A greased gear pair on an outdoor robot needs keeping from rain and grit. Take the gear's axle as datum. The gear is 40.5 mm over its teeth and lies 1.5 to 8.5 mm inboard of a bearing block's face; the axle's head, 16 mm across, reaches 10.5 inboard. The pinion, 33 mm over its teeth, has its axis 24.2 ahead and 23.5 below, partly sunk in a pit in a flat plate whose top is 18 below the axle. The pit runs from 42 ahead to 12 behind, and from 11 inboard of the block's face to 2.2 outboard. The motor's 10 mm shaft comes to the pinion from inboard, in a slot in the plate 11 wide and 11 deep, open at the top. The block is rounded at 17 mm radius about the axle, with a nose that slopes down to 25 ahead at the axle's height and drops straight from there, and feet 3.5 high that reach 36 ahead and 28 behind. M3 threads in the plate lie 48.5 ahead and 28 behind, 5.5 inboard of the block's face. A drag chain runs past 13 inboard of that face. There is no load beyond handling, and the robots are built ten a year.

The shape has to follow a gear, a pinion and a bearing block, yet it carries nothing. A mould for ten a year is out of the question, and bent sheet would leave gaps round the block. I print it in PA12 powder, which stands grease and needs no supports under the hollow.

The walls are 1.2 mm. Inside, the cover is rounded at 21.5 mm about the axle, 1.25 clear of the gear's teeth, and slopes down at 45 degrees over the pinion. Its inboard wall stands 2.5 mm from the gear and 0.5 mm from the axle's head.

On the other side the wall laps 1.2 mm over the block, cut to the block's outline with 0.3 mm play, 0.45 in front of the nose, so the joint is close without needing a seal. The bottom is open over the pit. Two ears, 8 wide and 2 thick, take the M3 screws from above, and the cover lifts straight off.

Two places need more than that. Ahead of the block's foot the pit reaches 2.2 mm outboard, and a lap of 1.2 would leave a hole of about 4.5 by 1 mm; from 36.3 to 43.2 ahead the lap is therefore 3.4 deep, up to the foot's height of 3.5. Under the inboard wall the slot round the motor's shaft would leave about 42 mm² open. I shut it with a felt ring 10 x 18 x 2.5, which goes on the shaft before the pinion and fills the 2.5 mm to the pit's wall. The ring stands 3.5 above the plate, and there it lies against the cover's inboard wall.

CAD program (CadQuery, mm):

```python
"""Left gear cover. Shuts the greased gears in, over their pit and round the bearing block.
The origin is on the axle, at the block's inboard face; x points to the rear, y up and z outboard."""

import math
import cadquery as cq

TRACK, WHEELBASE, AXLE_Z = 400, 380, 74
CLEAR = {2: 2.4, 2.5: 2.9, 3: 3.4, 4: 4.5, 5: 5.5, 6: 6.6}
BLOCK_Z = -66
BLOCK_W = 35
BLOCK_X = (-36, 28)
BLOCK_R = 17
BLOCK_FOOT = 3.5
BRIDGE_X = -25
COVER_R, COVER_WALL, COVER_PLAY, COVER_EAR, COVER_SCREW_X = 21.5, 1.2, 0.3, (8, 2), (-48.5, 28)
WING_Z = 56
PINION_PIT = (148, 202, 123, 136.2)

BLOCK_SOLE, BLOCK_Y = WING_Z - AXLE_Z, TRACK / 2 + BLOCK_Z


def block_outline(z, play=0):
    r, nose, top = BLOCK_R + play, BRIDGE_X - 1.5 * play, BLOCK_SOLE + BLOCK_FOOT + play
    toe, heel, a = BLOCK_X[0] - play, BLOCK_X[1] + play, math.acos(r / nose)
    touch = (r * math.cos(a), r * math.sin(a))
    return (
        cq.Workplane("XY", origin=(0, 0, z))
        .moveTo(*touch)
        .lineTo(nose, 0)
        .lineTo(nose, top)
        .lineTo(toe, top)
        .lineTo(toe, BLOCK_SOLE)
        .lineTo(heel, BLOCK_SOLE)
        .lineTo(heel, top)
        .lineTo(r, top)
        .lineTo(r, 0)
        .threePointArc((0, r), touch)
        .close()
    )


COVER_Z = PINION_PIT[2] - BLOCK_Y  # inner face of its inboard wall, flush with the pit's, for the felt ring on the motor's shaft
LAP_Z = PINION_PIT[3] - BLOCK_Y + COVER_WALL  # ahead of the block's foot the lap reaches past the pit
COVER_SCREWS = [(x, COVER_Z / 2) for x in COVER_SCREW_X]


def gear_room(z, wall=0):
    r, front = COVER_R + wall, PINION_PIT[0] - WHEELBASE / 2 - wall
    slope = (-r / math.sqrt(2), r / math.sqrt(2))
    return (
        cq.Workplane("XY", origin=(0, 0, z))
        .moveTo(*slope)
        .lineTo(front, front + r * math.sqrt(2))
        .lineTo(front, BLOCK_SOLE)
        .lineTo(r, BLOCK_SOLE)
        .lineTo(r, 0)
        .threePointArc((0, r), slope)
        .close()
    )


sole = cq.Workplane("XZ", origin=(0, BLOCK_SOLE, 0))
ears = (
    sole.center(sum(COVER_SCREW_X) / 2, COVER_Z / 2)
    .slot2D(COVER_SCREW_X[1] - COVER_SCREW_X[0] + COVER_EAR[0], COVER_EAR[0])
    .extrude(-COVER_EAR[1])
)
screw_holes = (
    cq.Workplane("XZ", origin=(0, BLOCK_SOLE, 0))
    .pushPoints(COVER_SCREWS)
    .circle(CLEAR[3] / 2)
    .extrude(-COVER_EAR[1])
)

# the deeper lap; the block's cut trims it to the play
lap_front = PINION_PIT[0] - WHEELBASE / 2 - COVER_WALL
lap = cq.Workplane("XY", origin=(lap_front, BLOCK_SOLE, 0)).box(
    BLOCK_X[0] - lap_front, BLOCK_FOOT, LAP_Z, centered=False
)

cover = (
    gear_room(COVER_Z - COVER_WALL, COVER_WALL)
    .extrude(2 * COVER_WALL - COVER_Z)
    .union(ears)
    .cut(gear_room(COVER_Z).extrude(-COVER_Z))
    .union(lap)
    .cut(block_outline(-COVER_PLAY, COVER_PLAY).extrude(BLOCK_W))
    .cut(screw_holes)
)

result = cover
```
